At both ends of each of a motor's twelve stator teeth, a piece must carry the wire round the tooth and keep it off the iron: 24 a motor, 96,000 a year. Take as zero the ends of the 0.25 mm slot films, which stand 2.5 mm past the iron on both flanks of the 11 mm wide tooth; the tooth's back runs out into a yoke with a 2.5 mm hole at 56.5 mm from the motor's axis. A needle lays 30 turns of 1.26 mm enamelled wire in five layers at 1.3 mm pitch, between 40.65 and 53.25 mm from the axis, with the innermost layer bent to a centreline radius of 3.5 mm; the neighbouring teeth stand at 30°, the stator's bore is 77 mm, and the piece sees about 120 °C at 200 V and must not feed a flame.

PBT-GF30 in a V0 grade insulates, stands the heat and does not feed a flame, and 96,000 a year pays for a mould.

The wire runs over a nose 11.5 mm wide, which is the tooth plus both films. Its 2.87 mm corners put the first turn's centreline on the 3.5 mm radius. The fifth layer reaches about 9.5 mm, so cheeks of 10.5 mm hold it with 1 mm to spare. The inner cheek is 18 mm wide and the outer one 26 mm, because the 30° sector widens outward.

The sole is 2.5 mm thick and fills the height between iron and film ends. At 10.8 mm it is slightly narrower than the tooth, so it drops between the films. A tapered 2.3 mm peg enters the yoke's hole and places the piece until the winding holds it.

The nose is hollow from below, with a 1.2 mm roof and sides of about 2.5 mm, so there is no solid block to sink. The mould parts between sole and cheeks, and each side has draft.

The part in FreeCAD (millimetres):

```python
"""Insulator. Its sole, below z = 0, stands on a tooth's end; the winding runs over its nose, between its cheeks."""

import math
import FreeCAD as App
import Part
from FreeCAD import Vector

DRAFT = 1.5
CORE_DRAFT = 2
SOLE_T, SOLE_TO, SOLE_PLAY = 2.5, 58.3, 0.2  # the liners run on past the stack beside the insulators' soles, for creepage
TOOTH_W = 11
SHOE_BACK = 40.5
PEG_CIRCLE = 113
PEG_D = 2.3
PEG_L = 3
LINER_T = 0.25
ENAMELLED = 1.26
WINDING_TO = 53.25
END_TURN_R = 3.5
NOSE_H, NOSE_WALL, CHEEK_T, CHEEK_H, INNER_CHEEK_W, OUTER_CHEEK_W = 3, 1.2, 1.2, 10.5, 18, 26


def slope(degrees):
    return math.tan(math.radians(degrees))


def rounded_rectangle(width, depth, radius, center):
    """A horizontal wire around center."""
    x, y = width / 2 - radius, depth / 2 - radius
    corners = [(x, y), (-x, y), (-x, -y), (x, -y)]
    arcs = [
        Part.makeCircle(radius, center + Vector(cx, cy, 0), Vector(0, 0, 1), 90 * i, 90 * (i + 1))
        for i, (cx, cy) in enumerate(corners)
    ]
    edges = []
    for arc, following in zip(arcs, arcs[1:] + arcs[:1]):
        start = arc.valueAt(arc.LastParameter)
        end = following.valueAt(following.FirstParameter)
        edges += [arc, Part.makeLine(start, end)]
    return Part.Wire(edges)


def tapered_block(width, depth, radius, center, height, taper):
    """A rounded block that narrows from center on; a negative height goes down."""
    inset = abs(height) * slope(taper)
    base = rounded_rectangle(width, depth, radius, center)
    end = rounded_rectangle(width - 2 * inset, depth - 2 * inset, radius - inset, center + Vector(0, 0, height))
    return Part.makeLoft([base, end], True, True)


half, inner, outer = TOOTH_W / 2 + LINER_T, SHOE_BACK + 0.15, WINDING_TO
corner = END_TURN_R - ENAMELLED / 2

nose = Part.makeBox(2 * half, outer - inner + CHEEK_T, NOSE_H, Vector(-half, inner - CHEEK_T / 2, 0))
nose = nose.makeFillet(corner, [
    e for e in nose.Edges
    if abs(e.CenterOfMass.z - NOSE_H) < 0.01 and abs(abs(e.CenterOfMass.x) - half) < 0.01
])

inner_cheek = tapered_block(INNER_CHEEK_W, CHEEK_T, 0.3, Vector(0, inner - CHEEK_T / 2, 0), CHEEK_H, 0.5)
outer_cheek = tapered_block(OUTER_CHEEK_W, CHEEK_T, 0.3, Vector(0, outer + CHEEK_T / 2, 0), CHEEK_H, 0.5)

sole = tapered_block(
    TOOTH_W - SOLE_PLAY, SOLE_TO - inner + CHEEK_T, 0.5,
    Vector(0, (inner - CHEEK_T + SOLE_TO) / 2, 0), -SOLE_T, DRAFT,
)
peg = Part.makeCone(PEG_D / 2 - PEG_L * slope(DRAFT), PEG_D / 2, PEG_L, Vector(0, PEG_CIRCLE / 2, -SOLE_T - PEG_L))

core = tapered_block(
    2 * (half - 2 * NOSE_WALL), outer - inner - NOSE_WALL, 0.8,
    Vector(0, (inner + outer) / 2, -SOLE_T), SOLE_T + NOSE_H - NOSE_WALL, CORE_DRAFT,
)

insulator = nose.multiFuse([inner_cheek, outer_cheek, sole, peg]).removeSplitter()
result = insulator.cut(core).removeSplitter()
Part.show(result)
```
